- Main plate of a six-armed drone frame; everything else hangs from it or stands on it. 300 a year.
- Datum: plate centre, y to the nose.
- Six arm brackets at 60 degree steps from x, each with M2.5 screws in two rows of two, 22 mm apart. The outer row is 85.5 mm out on the two side arms and 123.5 mm on the corner arms; the inner row is 25 mm further in.
- Bracket feet reach 4.3 mm beyond the outer row. Folded arms pass 9 mm beyond it.
- Four legs at (±67, ±61): M2.5 on a 25 mm square, in a foot 32 mm square. Each brings 125 N and 19 N m.
- Battery posts: M2.5 at (±45.5, ±55.5).
- Rail hangers at x = ±35, y = -116 and 70: M2.5, 6 mm to each side.
- Each arm adds about 210 N in the plate's plane.
- The battery lead and straps pass through. Outdoor use, low mass.

The legs decide this plate: 19 N m enters at each of four small hole patterns, so it has to be stiff in bending and still light. It is 3 mm carbon-fibre epoxy sheet with plies at 0/90 and 45 degrees, since the arms pull in six directions. If a strip as wide as a leg's 32 mm foot takes the whole 19 N m, the two screw holes across it leave 26.6 mm, which sees 19,000 / (26.6 x 3² / 6) = about 476 MPa, where the sheet bears 550: a slim margin of 1.15. Between the screws, the 14 x 15 mm window under the foot leaves only 17 mm, which alone would see about 745 MPa and break; there the foot, screwed down on both sides, has to bridge the window. The sheet beside the strip and the arm brackets help; a load test should confirm it. If the sheet cracks at these four windows, they must be left out, which adds about 4 g.

Routing needs no tool, which suits 300 a year, and makes all 52 screw holes of 2.7 mm in the same job as the outline.

The edge runs 4.5 mm outside the outer bracket screws. That covers the bracket feet and stays clear of the folded arms. It gives a width of 180 mm. The length of 245 mm makes room for the rear rail hangers. Sides and ends are bowed, with a straight edge square to each corner arm and 14 mm corner radii.

Windows and slots take out mass between the screws. A 32 x 30 mm window ahead of the centre passes the battery lead, and 26 x 5 mm slots take straps.

CAD program (CadQuery, mm):

```python
"""Lower plate."""

import cadquery as cq

CLEARANCE = 2.7
PLATE_W, PLATE_L = 180, 245
PLATE_SIDE_R, PLATE_END_R, PLATE_CORNER_R = 500, 320, 14
LOWER_T = 3
ARM_ANGLES = range(0, 360, 60)
SIDE_HINGE_R, CORNER_HINGE_R = 85.5, 123.5  # from the centre to a hinge's outer screws
HINGE_EDGE = 4.5  # from those screws to the edge of the plates
HINGE_SCREWS = [(u, v) for u in (0, -25) for v in (-11, 11)]
LEG_X = 67
LEG_Y = 61
FLANGE_PITCH = 25
FLANGE_SCREWS = [(i * FLANGE_PITCH / 2, j * FLANGE_PITCH / 2) for i in (-1, 1) for j in (-1, 1)]
POSTS = [(i * 45.5, j * 55.5) for i in (-1, 1) for j in (-1, 1)]
RAIL_X = 35
HANGER_Y = (-116, 70)  # the rear pair and the front pair
HANGER_SCREW_PITCH = 12


def fourfold(x, y):
    return [(i * x, j * y) for i in (-1, 1) for j in (-1, 1)]


def hinge_plan(angle):
    """Where a hinge stands on the plates."""
    radius = CORNER_HINGE_R if angle % 180 else SIDE_HINGE_R
    return cq.Location((0, 0, 0), (0, 0, 1), angle) * cq.Location((radius, 0, 0))


def hanger_screws(rows):
    return [(i * RAIL_X + j * HANGER_SCREW_PITCH / 2, y) for y in rows for i in (-1, 1) for j in (-1, 1)]


HINGE_HOLES = [
    (hinge_plan(a) * cq.Location((u, v, 0))).toTuple()[0][:2] for a in ARM_ANGLES for u, v in HINGE_SCREWS
]
LEG_HOLES = [(x + u, y + v) for x, y in fourfold(LEG_X, LEG_Y) for u, v in FLANGE_SCREWS]
LOWER_HOLES = HINGE_HOLES + LEG_HOLES + POSTS + hanger_screws(HANGER_Y)


def centre_blank(thickness):
    """Bowed sides and ends, cut square to each corner arm."""
    blank = cq.Workplane("XY").rect(PLATE_W + 2, PLATE_L + 2).extrude(thickness)
    # turned so that the seam of the cylinder stays clear of the plate's sides
    side_disc = cq.Workplane("XY").circle(PLATE_SIDE_R).extrude(thickness).rotate((0, 0, 0), (0, 0, 1), 90)
    end_disc = cq.Workplane("XY").circle(PLATE_END_R).extrude(thickness)
    for side in (-1, 1):
        blank = blank.intersect(side_disc.translate((side * (PLATE_W / 2 - PLATE_SIDE_R), 0, 0)))
        blank = blank.intersect(end_disc.translate((0, side * (PLATE_L / 2 - PLATE_END_R), 0)))
    arm = cq.Workplane("XY").rect(2 * (CORNER_HINGE_R + HINGE_EDGE), 2 * PLATE_L).extrude(thickness)
    for angle in (60, 120):
        blank = blank.intersect(arm.rotate((0, 0, 0), (0, 0, 1), angle))
    return blank.edges("|Z").fillet(PLATE_CORNER_R)


def windows(points, width, length, radius):
    """Cutters for rounded rectangular openings."""
    return cq.Workplane("XY").pushPoints(points).rect(width, length).extrude(LOWER_T).edges("|Z").fillet(radius)


def slots(points, length, width):
    """Cutters for slots that run along y."""
    return cq.Workplane("XY").pushPoints(points).slot2D(length, width, 90).extrude(LOWER_T)


result = (
    centre_blank(LOWER_T)
    .cut(windows([(0, -84), (0, 84)], 12, 46, 2))
    .cut(slots(fourfold(15, 81), 68, 5))
    .cut(slots([(-25, -83), (25, -83)], 58, 5))
    .cut(windows(fourfold(72, 29), 19, 18, 3))
    .cut(windows(fourfold(LEG_X, LEG_Y - 3), 14, 15, 3))
    .cut(slots([(-49, 0), (49, 0)], 58, 3.5))
    .cut(slots([(-RAIL_X, 0), (RAIL_X, 0)], 26, 5))  # battery straps
    .cut(slots(fourfold(RAIL_X, 44), 16, 3.5))
    .cut(windows([(0, 22)], 32, 30, 4))  # way for the battery lead
    .cut(cq.Workplane("XY").pushPoints(LOWER_HOLES).circle(CLEARANCE / 2).extrude(LOWER_T))
)
```
